A 6 t hoist hangs on this pawl whenever nobody touches the lever: it stops the brake's ratchet wheel from turning back.

Coordinates in mm from the wheel's axis, with x through the held tooth:
- Pivot: a fixed hardened pin, 10 mm in diameter, at (47, 30).
- Held flank of the tooth: from (43, 0) at the tip to (38.5, -1) at the root. It pushes toward +y with 4.4 kN, or 5.5 kN at proof load.
- The wheel is 7.8 mm thick, its underside 0.2 mm above the pawl's seat. It can rise 1.7 mm when the brake opens, or 3.2 mm once the linings are worn, and sink 1.5 mm as the linings wear.
- Height from seat to cover: 12.7 mm.
- A 6 mm coil spring presses it in, along a line through (49, 8) at 10 degrees to x, 6.1 mm above the seat.
- It clicks over 24 teeth a turn, dry. 2,000 a year.

The load pushes the pawl against its pin, so it is a short strut and not a hook. I cut it by laser from 12 mm 42CrMo4 plate, ream the pivot to 10.1 mm and harden it.

The 12 mm thickness covers the wheel at its highest, 11.2 mm above the seat with worn linings, and still clears the cover by 0.7 mm. On the pin it gives 5.5 kN / (12 x 10) = 46 MPa at proof load. The eye is rounded at 10 mm radius, which leaves 5 mm of steel round the pin.

As drawn, the nose reaches in to 39 mm, 0.5 mm short of the tooth's root. Its face leans about as the flank does, and the push turns the pawl into the wheel until the nose rests at the root, so it bears on the floor as well as on the flank. The spring sits in a blind 7 mm hole in the pawl's back, about 22 mm from the pivot, where it cannot slip off.

The model, in CadQuery:

```python
"""Holding pawl. Origin on the wheel's axis, x through the held tooth, z = 0 at the pawl's underside."""

from math import cos, radians, sin
import cadquery as cq

DOWEL_D = 10
RATCHET_ROOT = 38.5
PAWL_PIVOT = (47, 30)
PAWL_T = 12
PAWL_SEAT = cq.Plane(
    origin=(49, 8, PAWL_T / 2),
    xDir=(cos(radians(10)), sin(radians(10)), 0),
    normal=(0, 0, 1),
)  # of its spring, in the pawl; the spring lies along x
PAWL_SPRING_D = 6

x, y = PAWL_PIVOT
pawl = (
    cq.Workplane("XY")
    .polyline([
        (x - 8.5, y - 5), (44, 14), (43.2, 10), (RATCHET_ROOT + 0.5, 2),
        (RATCHET_ROOT + 0.5, -0.6), (45, 0.6), (53.5, 2.5), (x + 10, y),
    ])
    .threePointArc((x, y + 10), (x - 8.5, y - 5))
    .close()
    .extrude(PAWL_T)
)

pivot_bore = cq.Workplane("XY").center(x, y).circle((DOWEL_D + 0.1) / 2).extrude(PAWL_T)

# The spring's blind hole, with the drill's point at its bottom
d = PAWL_SPRING_D + 1
spring_bore = (
    cq.Workplane(PAWL_SEAT)
    .polyline([(-0.3 * d, 0), (0, d / 2), (12, d / 2), (12, 0)])
    .close()
    .revolve(360, (0, 0, 0), (1, 0, 0))
)

result = pawl.cut(pivot_bore).cut(spring_bore)
```
